Forty a year are needed of the wall that keeps the sea out of a glider's thruster motor while magnets pass the torque through it at 3,000 rpm. Sea water at up to 10.1 MPa, 12.6 MPa in proof tests, stands outside and behind it, with dry air inside. Measured aft from the motor's support disc, on which it rests, the housing bore is 28 mm to 11 mm and opens to 35 mm at 13 mm; a screwed-in ring, 30 mm inside and 34.6 mm outside, presses forward at 15.5 mm. The inner magnets are 18 mm across and end at 38 mm; the outer ones have a 22 mm bore from 17 mm to a floor at 44 mm.

Between the magnets there are 2 mm per side. I give 1 mm to the wall and 0.5 mm to each running gap. Titanium grade 2 resists still sea water, and its high electrical resistance keeps eddy losses far below aluminium's.

The tube is 21 mm outside and 19 mm inside. At depth its bore sees 2 × 10.1 × 10.5² / (10.5² − 9.5²) = 111 MPa, and 139 MPa at proof, against 275 MPa yield. The flat end is 3 mm thick and leaves 1 mm to the outer rotor's floor.

The front is 27.9 mm across, with a groove 1.6 mm deep from the bore for a 2 mm O-ring, squeezed 20%. A 2 mm flange lets the ring hold the can down. The sea pushes the same way: 616 mm² × 10.1 MPa = 6.2 kN on the disc, about 22 MPa. It is all turned from bar.

The part in CadQuery (millimetres):

```python
"""Coupling can."""

import cadquery as cq

DISC_Y = 132
DISC_T = 3
POD_Y = 150.5
CAN_L = 43
CAN_END = 3


def make_coupling_can():  # parts the dry motor from the sea
    flange = POD_Y - DISC_Y - DISC_T
    outside = [(13.45, 0), (13.95, 1), (13.95, 4), (12.4, 4), (12.4, 6.7), (13.95, 6.7), (13.95, flange - 2), (17.2, flange - 2), (17.2, flange), (10.5, flange), (10.5, CAN_L - 0.5), (10, CAN_L)]
    return (
        cq.Workplane("XY")
        .polyline([*outside, (0, CAN_L), (0, CAN_L - CAN_END), (9.5, CAN_L - CAN_END), (9.5, 0)])
        .close()
        .revolve(360, (0, 0, 0), (0, 1, 0))
    )


result = make_coupling_can()
```
